A water tank is released by pressing a sprung latch in the side of a robot's white cover. The latch itself is black and nearly flush. This part shows people where to press.

- It sits on the latch's flat outer face, at the centre of its rounded end. There the face is flat out to a radius of about 10.5 mm.
- The cover's opening has a radius of 12 mm about the same centre. Its outer surface stands 1.5 mm above the latch's face.
- Pressing moves the latch 5 mm inward against a spring of about 7 N, and the part must follow into the opening without catching.
- It is touched with wet hands and wiped with detergent.
- The latch has a small recess, centred 9.8 mm from the centre, for any moulding mark.
- One per robot, 2,000 a year.

A fingertip needs a clear target, so the button is a plain disc, 22 mm across and 5 mm high. It stands 3.5 mm above the cover, easy to feel, and at 11 mm radius it enters the opening with at least 1 mm to spare.

It is moulded in white ABS, to stand out on the black latch. Underneath it is hollow: a 2.5 mm top on a 2.2 mm wall, which avoids a sink mark in the visible face. The wall's foot is glued to the latch. The 7 N press only pushes the joint together, so it needs no clips.

A 1.2 mm radius softens the upper edge for the finger. The gate sits at the foot of the wall, where the latch's recess takes its mark.

The model, in CadQuery:

```python
"""Latch button."""

import cadquery as cq

BUTTON_D = 22

r = BUTTON_D / 2
button = (
    cq.Workplane("XZ")
    .polyline([(0, 5), (r - 0.1, 5), (r, 0), (r - 2.2, 0), (r - 2.3, 2.5), (0, 2.5)])
    .close()
    .revolve(360, (0, 0), (0, 1))
    .faces(">Z")
    .edges()
    .fillet(1.2)
)

result = button
```
